Three cranks move this part round a 2 mm circle without turning it, and a shaker's heated platform stands on it. Positions in mm from its centre, y to the rear.
- Crank bearings, 16 outside and 5 wide with an 18 x 1.1 flange below the part: one driven at (0, -50), two idle at (±75, 25).
- The idle ones must take up small errors of centres and throw, and 30 °C of warming above the steel chassis.
- The platform's pillars have M4 studs at (±85, ±55).
- A 42 mm motor reaches 3 above the part's underside. Its mean centre is (0, 12), adjustable by 2.5 each way along y; the orbit adds 1 all round.
- Leads drop behind y 51, within x ±25.
- All moving parts may total 1.2 kg, which gives 19 N at 1,200 rpm.
- 2,000 a year.

Three cranks over-constrain a rigid plate, so only one may locate it. The driven bearing is bonded in a 16.02 mm seat. The idle seats are 16.3 mm, which gives 0.15 mm each way, and an O-ring in an 18.4 mm groove centres each bearing. Warming by 30 °C moves an idle seat by 106 x 23e-6 x 30 = 0.07 mm, within that play.

The part is 6 mm aluminium 6061, laser cut, with its seats bored in one set-up so that their centres match the cranks. It weighs 85 cm³ x 2.7 g = 0.23 kg; steel would weigh 0.67 kg and use up over half of the moving mass.

A 112 x 76 mm opening lets the motor stand up inside the frame. At the end of its adjustment the motor still clears the rear bar by 39 - (12 + 2.5 + 21 + 1) = 2.5 mm. The rear edge is cut back to y 50 for the leads.

CAD program (FreeCAD, mm):

```python
"""Carrier."""

import FreeCAD as App
import Part
from FreeCAD import Vector


def both(*points): return [(side * x, *rest) for x, *rest in points for side in (-1, 1)]


THROW, CRANKS = 1, [(0, -50), *both((75, 25))]  # three cranks about the platform's centre of mass
SEAT = 16.02
SEAT_EDGE = 0.3
FLOAT_SEAT = 16.3
RING_D = 18.4
RING_W = 2
RING_Z = 2
CARRIER_T = 6
PILLARS = both((85, -55), (85, 55))


def rims(part, *diameters):
    return [e for e in part.Edges if isinstance(e.Curve, Part.Circle) and round(2 * e.Curve.Radius, 2) in diameters]


def round_corners(prism, radius):
    uprights = [e for e in prism.Edges if abs(e.CenterOfMass.z - CARRIER_T / 2) < 1e-6]
    return prism.makeFillet(radius, uprights)


def carrier_blank():
    half = [(94, -66), (94, 64), (50, 64), (30, 50)]
    points = [Vector(x, y, 0) for x, y in half + [(-x, y) for x, y in reversed(half)]]
    outline = Part.Face(Part.makePolygon(points + points[:1]))
    blank = round_corners(outline.extrude(Vector(0, 0, CARRIER_T)), 8)
    window = Part.makeBox(112, 76, CARRIER_T, Vector(-112 / 2, THROW - 76 / 2, 0))
    return blank.cut(round_corners(window, 12))  # clears the motor at the end of its adjustment


carrier = carrier_blank()
for places, d in ((CRANKS[:1], SEAT), (CRANKS[1:], FLOAT_SEAT), (PILLARS, 4)):
    for x, y in places:
        carrier = carrier.cut(Part.makeCylinder(d / 2, CARRIER_T + 2, Vector(x, y, -1)))

seat_edges = [e for e in rims(carrier, SEAT, FLOAT_SEAT) if abs(e.CenterOfMass.z) < 1e-6]
carrier = carrier.makeChamfer(SEAT_EDGE / 2, seat_edges)

for x, y in CRANKS[1:]:
    carrier = carrier.cut(Part.makeCylinder(RING_D / 2, RING_W, Vector(x, y, RING_Z - RING_W / 2)))

result = carrier
Part.show(result)
```
